A bar across a pond skimmer's leaf basket serves as its handle, and the basket's wall is only 3 mm thick. At each end of the bar we want a piece inside the wall that spreads the load. That is 100 pieces a year.

The wall is an ABS tube of 240 inside diameter. The bar is aluminium, 16 across, and lies level through the basket's axis. It goes on through a 16.25 hole in the wall. An upright spring pin, 4 × 30, crosses the bar at radius 114.9 and must keep it from sliding out.

Slots in the wall begin 26° to either side of the bar and must stay open. Crews sometimes lift the whole machine by this bar: 550 N, half of it at each end. The basket is always wet and full of leaves.

The load has to get from a bar into a thin wall, so the pad's main feature is its cemented back. I mill it from ABS, like the wall, so that solvent cement joins them.

It is 32 high and spans 20° of the wall, well clear of the slots. Less the bar's hole, the back has about 1,130 mm², so 275 N shear the cement at 0.24 MPa. The back's radius is 119.9, which leaves 0.1 for cement.

The pad is 10 thick. The bar bears in its 16.25 hole with 275/(16 × 10) = 1.7 MPa. An upright 4.2 mm hole in the middle of the thickness takes the pin, which then holds the bar both against sliding and against turning. At 32 high the pad covers the 30 mm pin, so no end stands out to catch leaves.

CAD program (build123d, mm):

```python
"""Handle pad."""

import math
from build123d import *

CEMENT = 0.1
THROAT_R = 120
HANDLE_HOLE_D = 16.25
HANDLE_PAD_T = 10
HANDLE_PAD_H = 32
HANDLE_PAD_ANGLE = 20
HANDLE_PIN_HOLE_D = 4.2


def polar(r, angle, z=0.0):
    return Vector(r * math.cos(math.radians(angle)), r * math.sin(math.radians(angle)), z)


def facing(point, way):
    """A place at the point, with its z along the way."""
    return Location(Plane(origin=point, z_dir=way))


def radial(r, angle, z, sign=1):
    """A place on a cylinder, with its z pointing out of it, or into it."""
    return facing(polar(r, angle, z), polar(sign, angle))


def chamfered(points):
    """An outline whose corners with a third number are cut back by that much."""
    out = []
    for before, (r, z, *size), after in zip([points[-1], *points], points, [*points[1:], points[0]]):
        for other in (before, after) if size else ():
            length = math.dist((r, z), other[:2])
            out.append((r + (other[0] - r) * size[0] / length, z + (other[1] - z) * size[0] / length))
        out += [] if size else [(r, z)]
    return out


def profile(points):
    """The half section of a round piece, from (radius, height) corners."""
    with BuildSketch(Plane.XZ) as sketch:
        with BuildLine():
            Polyline(*chamfered(points), close=True)
        make_face()
    return sketch.sketch


def ring_profile(inner, outer, z0, z1, edge=0):
    corner = (edge,) if edge else ()
    return profile([(inner, z0, *corner), (outer, z0, *corner), (outer, z1, *corner), (inner, z1, *corner)])


HANDLE_PAD_R = THROAT_R - CEMENT - HANDLE_PAD_T
HANDLE_PIN_R = HANDLE_PAD_R + HANDLE_PAD_T / 2

with BuildPart() as pad:
    revolve(ring_profile(HANDLE_PAD_R, HANDLE_PAD_R + HANDLE_PAD_T, 0, HANDLE_PAD_H).rotate(Axis.Z, -HANDLE_PAD_ANGLE / 2), revolution_arc=HANDLE_PAD_ANGLE)
    with Locations(radial(HANDLE_PIN_R, 0, HANDLE_PAD_H / 2)):
        Hole(HANDLE_HOLE_D / 2)
    with Locations((HANDLE_PIN_R, 0)):
        Hole(HANDLE_PIN_HOLE_D / 2)

result = pad.part
```
